Design the part that holds the servo motor above the upright ball screw of a cutting head's Z axis; 200 a year, in metal dust under a hood. With the screw's axis and the top of the axis base as datum, the base has M6 threads 48 mm to each side, 8 and 34 mm behind the axis, its ribs end 3 mm in front of the axis, a moving slide passes 31 mm in front, and the coupling's bore for the motor runs from 3 to 20 mm below the top. The motor is 60 mm square and 150 mm long, with a 50 mm spigot, a 6 mm flange for M5 screws on a 70 mm circle and a shaft of 30 mm; it weighs 1.5 kg, gives 3.8 N m at peak, and pulls with 53 N at mid-length when the carriage is stopped at 35.5 m/s².

The motor's shaft sets the thickness. On a 12 mm plate the 30 mm shaft reaches 18 mm below the base's top: 15 mm of it sits in the coupling, with 2 mm left before the bore's end. An 8 mm plate would drive the shaft into that step. The 12 mm also gives the M5 screws, 16 mm long through a 6 mm flange, 10 mm of thread.

The stopped motor makes 53 N x 75 mm = 4 N m; at the weakest section, about 55 x 12 mm beside the bore and the front screw holes, that is 3 N/mm².

The outline of 116 x 75 mm ends 1 mm from the slide. The 6.6 mm holes for the M6 screws allow 0.3 mm each way to line the motor up with the screw, and their heads lie outside the motor.

I mill it from 6061 plate, with the spigot's 50 mm seat bored.

CAD program (FreeCAD, mm):

```python
"""Z motor plate."""

import math
import FreeCAD as App
import Part
from FreeCAD import Vector

BOTH = (1, -1)
PITCH = {2: 0.4, 3: 0.5, 4: 0.7, 5: 0.8, 6: 1, 8: 1.25, 10: 1.5, 20: 2.5}
CLEARANCE = {2: 2.4, 3: 3.4, 4: 4.5, 5: 5.5, 6: 6.6, 8: 9, 10: 11}


def corners(u, v):
    return [(s * u, t * v) for s in BOTH for t in BOTH]


def bolt_circle(d, angles=(45, 135, 225, 315)):
    return [(d / 2 * math.cos(math.radians(a)), d / 2 * math.sin(math.radians(a))) for a in angles]


BLOCK_H = 30
BEAM = 150
SEAT = 4
BASE_Y0 = BEAM / 2 + SEAT + BLOCK_H
BASE_Y1 = 129
BASE_Z1 = 150
SCREW_Y = BASE_Y1 + 25
MOTOR_PLATE_T = 12
Z_SPIGOT = 50
# Screws: diameter, length, points under the heads
MOTOR_PLATE_SCREWS = (6, 25, [Vector(x, 133 + y, BASE_Z1 + MOTOR_PLATE_T) for x, y in corners(48, 13)])
Z_SERVO_SCREWS = (5, 16, [Vector(x, SCREW_Y + y, BASE_Z1 + MOTOR_PLATE_T + 6) for x, y in bolt_circle(70)])  # servo 60


def drill(points, offset, d, depth):
    return [Part.makeCylinder(d / 2, depth, point + offset, Vector(0, 0, -1)) for point in points]


def clear(row, offset):
    """Clearance holes for a row of screws."""
    d, length, points = row
    return drill(points, offset, CLEARANCE[d], length)


def tap(row, offset):
    """Tapped holes for a row of screws, three pitches deeper than their tips."""
    d, length, points = row
    return drill(points, offset, d, length + 3 * PITCH[d])


y0 = BASE_Y0 - SCREW_Y
plate = Part.makeBox(116, 30 - y0, MOTOR_PLATE_T, Vector(-58, y0, 0))
plate = plate.makeFillet(3, [e for e in plate.Edges if e.BoundBox.ZLength > MOTOR_PLATE_T / 2])

offset = Vector(0, -SCREW_Y, -BASE_Z1)
holes = [Part.makeCylinder(Z_SPIGOT / 2, MOTOR_PLATE_T)]  # servo 60 input
holes += clear(MOTOR_PLATE_SCREWS, offset)
holes += tap(Z_SERVO_SCREWS, offset)

result = plate.cut(holes)
Part.show(result)
```
